Two leads run along the axis of a hollow robot joint and twist by up to one turn each way. Close to the joint they must be held, so that neither twist nor pull reaches a plug. One part has to serve in two places.

Datum: the joint's axis and the seat plane. Angles from +x.

- Place one: two M3 spacers on a 43 mm circle at 108° and 252°.
- Place two: two M3 threads on a 23 mm circle at 125° and 235°, in a flat boss 30 mm across.
- The leads wear a soft sleeve, 10 mm long and 6.2 mm across when tied. It must lie on the axis.
- They are tied with a 3.6 mm nylon strap, which must not slip off.
- The leads start to bend 14 mm above the seat.
- The way in along the axis stays open on the +x side, as the leads are already threaded.
- 2,100 a year.

I cut it flat from 1.5 mm 5052, which bends without cracking, and fold it once. No tool has to be paid for.

All four holes lie about 6.6 mm to one side of the axis. One straight bar, 8.5 × 48 mm, therefore serves both places, and it slips in beside leads that are already threaded.

From the middle of the bar a tongue, 7 mm wide, is bent up along the axis. Its face stands 3.1 mm from the axis, half the tied sleeve's width, so the leads stay central. It ends 13 mm above the seat, level with the sleeve's top and below the point where the leads bend.

Two notches, 4.2 mm high, narrow the tongue to 4.6 mm at the sleeve's middle. The 3.6 mm strap drops into them and can't slide off. Relief slots beside the tongue's root keep the bend from tearing into the bar.

CAD program (build123d, mm):

```python
"""Harness anchor. A bar with a tongue along the joint's axis, to which the harness is tied. It stands on a drive board, or under an output flange."""

import math
from build123d import *

POST_CIRCLE = 43
BOARD_ANGLES = (15, 108, 252)  # the drive board's three fixings; the last two are the spacers that carry the anchor
SLEEVE_BORE, SLEEVE_WALL, SLEEVE_L, SLEEVE_SQUEEZE = 4.6, 1, 10, 0.2  # under each harness tie; it draws the cores in from their loose 4.9
BUNDLE_R = SLEEVE_BORE / 2 + SLEEVE_WALL - SLEEVE_SQUEEZE
ANCHOR_T = 1.5
ANCHOR_W = 8.5
ANCHOR_L = 48
ANCHOR_CORNER = 3
TONGUE_W, TONGUE_WAIST, TONGUE_NOTCH, TONGUE_RELIEF = 7, 4.6, 4.2, 2  # its tongue, with two notches for the tie
ANCHOR_TIE_Z = 2 * ANCHOR_T + SLEEVE_L / 2
ANCHOR_ANGLES, FLANGE_ANCHOR_CIRCLE, FLANGE_ANCHOR_ANGLES = BOARD_ANGLES[1:], 23, (125, 235)  # its holes for a board, and for an output flange
CLEAR = {2: 2.4, 3: 3.4, 4: 4.5, 6: 6.6, 8: 9}


def polar(circle, angle, z=0):
    return Vector(circle / 2 * math.cos(math.radians(angle)), circle / 2 * math.sin(math.radians(angle)), z)


def anchor_holes():
    return [polar(POST_CIRCLE, a) for a in ANCHOR_ANGLES] + [polar(FLANGE_ANCHOR_CIRCLE, a) for a in FLANGE_ANCHOR_ANGLES]


t, front, root, top = ANCHOR_T, -BUNDLE_R, -BUNDLE_R - 2 * ANCHOR_T, ANCHOR_TIE_Z + SLEEVE_L / 2
with BuildPart() as anchor:
    with BuildSketch():
        with Locations((front, 0)):
            RectangleRounded(ANCHOR_W, ANCHOR_L, ANCHOR_CORNER, align=(Align.MAX, Align.CENTER))
        with Locations((root, 0)):
            Rectangle(ANCHOR_W, TONGUE_W, align=(Align.MIN, Align.CENTER), mode=Mode.SUBTRACT)
        with Locations((root - t / 2 + ANCHOR_W / 2, 0)), GridLocations(0, TONGUE_W + TONGUE_RELIEF, 1, 2):
            SlotCenterToCenter(ANCHOR_W, TONGUE_RELIEF, mode=Mode.SUBTRACT)
        with Locations(*anchor_holes()):
            Circle(CLEAR[3] / 2, mode=Mode.SUBTRACT)
    extrude(amount=t)
    with BuildSketch(Plane.XZ):
        with BuildLine():
            CenterArc((root, 2 * t), 2 * t, -90, 90)
            Polyline((front, 2 * t), (front, top), (front - t, top), (front - t, 2 * t))
            CenterArc((root, 2 * t), t, -90, 90)
            Line((root, t), (root, 0))
        make_face()
    extrude(amount=TONGUE_W / 2, both=True)
    with Locations((front - t / 2, 0, ANCHOR_TIE_Z)), GridLocations(0, TONGUE_WAIST + TONGUE_W, 1, 2):
        Box(2 * t, TONGUE_W, TONGUE_NOTCH, mode=Mode.SUBTRACT)

result = anchor.part
```
